Staff steer a treatment machine with a small controller on a coiled cord. This part is half of its casing; two halves are glued together back to back.

Distances run down from the top of the wall hook's plate.

- Hook: plate 8 thick, with a slot 21 wide and open at the front. The controllers hang 54 apart.
- Keypad on the front: ovals 34 × 68 at 50, 24 × 28 at 106 and 26 × 56 at 158, joined by a narrow strip. Its wires enter at 50 through an 8 mm hole.
- Cord: Ø7, leaving at the lower end, in the joint between the halves.
- For one hand; it must survive drops, and the plastic must be flame retardant.
- 2,400 halves a year.

2,400 halves a year carry an injection mould, and one mould is cheaper than two. So front and back are the same piece, in ABS V0 with 3 mm walls and 1.5° of draft. The price is that the back half also has the 8 mm wire hole. Left open, it would let spills and disinfectant run onto the wiring of a controller that moves the machine. So an 8 mm plug of the same ABS, 3 long, is glued into it flush before the halves are closed.

Each half is 15 deep, which makes a 30 mm handset. It is up to 50 wide, so neighbours on the hook don't touch, and it narrows toward the middle for the fingers. The outer edge is rounded to 6.

It hangs by a T-shaped tab. A neck 20 wide and 2.5 thick drops into the slot, and a bar 40 wide, with only 0.5° of draft, rests on the plate. The body starts 1 mm below the hook. The neck is the weakest section in a drop, and ABS cracks first at sharp inner corners. So where its flat face meets the body and the bar, they are rounded to 1.5. These rounds are no wider than the neck, and drop into the slot with it. The corners at its narrow sides stay sharp, as the slot leaves only 0.5 beside them; but in that direction the glued neck, 20 by 5, is four times as strong. The mould is gated at this tab, where the mark is least seen. A half-round notch at the lower end takes the cord. It doesn't hold it: the two notches make a 7 mm hole for a 7 mm cord, so a pull or a drop would load the keypad's wires. So before the halves are closed, a cable tie is drawn tight round the cord just inside the end wall, where it can't pass the hole, and the wires beyond it are left slack.

The part in build123d (millimetres):

```python
"""Handset shell.

y = 0 is the top of the hook's plate and y points up, so distances down from it are negative here.
z = 0 is the joint between the halves, and z points outward.
"""

from functools import cache
from math import radians, tan
from build123d import *

WALL = 3
DRAFT = 1.5
RIM_GAP = 0.1
SKIRT = 20  # the body is modelled so far past the joint, and cut off there
HANDSET_L, HANDSET_T, HOOK_T, CORD_D = 200, 15, 8, 7
KEYPAD_TAIL_D = 8
NECK_R = 1.5  # ABS cracks first at a sharp inner corner
CUT = Mode.SUBTRACT
ON_PLANE = (Align.CENTER, Align.CENTER, Align.MIN)


def rod(d, start, end, mode=Mode.ADD):
    run = Vector(end) - Vector(start)
    with Locations(Plane(start, z_dir=run)):
        Cylinder(d / 2, run.length, align=ON_PLANE, mode=mode)


def outline(points, mode=Mode.ADD):
    area = sum(a[0] * b[1] - a[1] * b[0] for a, b in zip(points, [*points[1:], points[0]]))
    Polygon(*(points if area > 0 else points[::-1]), align=None, mode=mode)


def window(xs, ys, r, mode=CUT):
    with Locations((sum(xs) / 2, sum(ys) / 2)):
        RectangleRounded(xs[1] - xs[0], ys[1] - ys[0], r, mode=mode) if r else Rectangle(xs[1] - xs[0], ys[1] - ys[0], mode=mode)


def drafted(plan, height, inset, lean=DRAFT):
    """The drafted body of the shell; an inset of WALL gives its inside."""
    grown = SKIRT * tan(radians(lean)) - inset
    with BuildPart() as p:
        with BuildSketch(Plane.XY.offset(-SKIRT)):
            add(plan)
            offset(amount=grown)
        extrude(amount=height + SKIRT - inset)
        draft(p.faces().filter_by(Plane.XY, reverse=True), Plane.XY.offset(-SKIRT), lean)
    return p.part


def mound(plan, height, edge_r, inset, lean=DRAFT):
    """The same with a round edge."""
    with BuildPart() as p:
        add(drafted(plan, height, inset, lean))
        fillet(p.faces().sort_by(Axis.Z)[-1].edges(), edge_r - inset)
    return p.part


def hollow(body, rim=RIM_GAP):
    """The wall between a cover's outside and inside, above its rim."""
    add(body(0))
    add(body(WALL), mode=CUT)
    split(bisect_by=Plane.XY.offset(rim))


def both_sides(half):
    return [*half, *((-x, y) for x, y in half[::-1])]


@cache
def handset_body(inset):
    with BuildSketch() as plan:
        outline(both_sides([(17, -HANDSET_L), (22, -150), (18, -105), (25, -55), (24, -HOOK_T - 1)]))
        fillet(plan.vertices(), 14)
    with BuildPart() as p:
        add(mound(plan.sketch, HANDSET_T, 6, inset))
        if not inset:  # it hangs by this tab
            with BuildSketch(Plane.YZ):  # the neck, whose rounds run out in the drafted faces of body and bar
                window((-HOOK_T - 2, 1), (0, WALL + NECK_R), 0, Mode.ADD)
                window((-HOOK_T - 1.15, 0.05), (WALL - 0.5, HANDSET_T), NECK_R)
            extrude(amount=10, both=True)
            with BuildSketch():
                window((-20, 20), (0, WALL), 0, Mode.ADD)
            extrude(amount=HANDSET_T, taper=0.5)
    return p.part


with BuildPart() as p:
    hollow(handset_body, 0)
    rod(CORD_D, (0, 10 - HANDSET_L, 0), (0, -HANDSET_L - 1, 0), CUT)  # a cable tie inside the wall holds the cord
    rod(KEYPAD_TAIL_D, (0, -50, 0), (0, -50, HANDSET_T), CUT)  # in the back half, a glued plug closes this

result = p.part
```
